Job: keep 23 balls evenly spaced in a thin bearing that runs on an oval cam. The balls are 5.556 mm in diameter on a 53.25 mm pitch circle. Take their centre plane as height zero.

The part itself stays round. Each ball moves 0.265 mm out and in past it, and leads and lags by 0.13 mm. At the tightest places the inner ring reaches a radius of 24.43 mm and the outer ring comes in to 28.83 mm.

It goes in from below, after the balls are in place. A flat stop at height -4.675, reaching out to 26.8 mm radius, then closes that side. Nothing but the balls holds it from above, and the outer ring's upper face is at +4.5.

It turns at up to 2,510 rpm in grease, at 0 to 80 °C. We use 4,000 a year.

The balls must slide radially, so the pockets are cut straight through the wall, and they open upwards so that the part can enter from below. It is a crown: a base ring with 23 posts. Neither balls nor posts snap, which leaves no undercut and suits injection moulding in glass-filled nylon, PA6-GF30, with 0.5 degrees of draft.

Pockets are 6 mm wide, 0.22 mm a side over the ball, which covers the 0.13 mm lead and lag. That leaves posts 0.9 mm thick at their inner edge, level with the balls' centres. Over the last millimetre the pocket flares to 6.3 mm, so the post tips find their way between the balls.

The wall is 2.8 mm radially and keeps more than 0.5 mm from both rings even when the cage shifts in its pockets. The base is 1.4 mm thick under each pocket, with its underside at -4.4. Between balls and stop it floats 0.5 mm.

The model, in CadQuery:

```python
"""Cage."""

from math import radians, tan
import cadquery as cq

BEARING_BORE, BEARING_D = 45.2, 61.3  # the balls' pitch circle lies midway between them
BALLS = 23
PITCH_R = (BEARING_BORE + BEARING_D) / 4
CAGE_T, CAGE_DRAFT = 2.8, 0.5
CAGE_BASE = -4.4  # underside of the base ring
POST_NECK, POST_TIP, FLARE_W = 2.6, 3.6, 6.3  # the tapered tips find their way between the balls
POCKET_D = 6  # on the oval, a ball leads and lags its pocket by 0.13

neck = POCKET_D / 2 + POST_NECK * tan(radians(CAGE_DRAFT))
pocket = (  # open radially, so that the ball can ride the wave in a round cage
    cq.Workplane("YZ", origin=(PITCH_R, 0, 0))
    .moveTo(POCKET_D / 2, 0)
    .lineTo(neck, POST_NECK)
    .lineTo(FLARE_W / 2, POST_TIP)
    .lineTo(-FLARE_W / 2, POST_TIP)
    .lineTo(-neck, POST_NECK)
    .lineTo(-POCKET_D / 2, 0)
    .threePointArc((0, -POCKET_D / 2), (POCKET_D / 2, 0))
    .close()
    .extrude(CAGE_T, both=True)
)
pockets = (
    cq.Workplane("XY")
    .polarArray(0, 0, 360, BALLS)
    .eachpoint(lambda loc: pocket.val().moved(loc))
)

tip_t = CAGE_T - 2 * (POST_TIP - CAGE_BASE) * tan(radians(CAGE_DRAFT))
cage = (
    cq.Workplane("XZ")
    .polyline([
        (PITCH_R - CAGE_T / 2, CAGE_BASE),
        (PITCH_R + CAGE_T / 2, CAGE_BASE),
        (PITCH_R + tip_t / 2, POST_TIP),
        (PITCH_R - tip_t / 2, POST_TIP),
    ])
    .close()
    .revolve(360, (0, 0, 0), (0, 1, 0))
    .cut(pockets)
)

result = cage
```
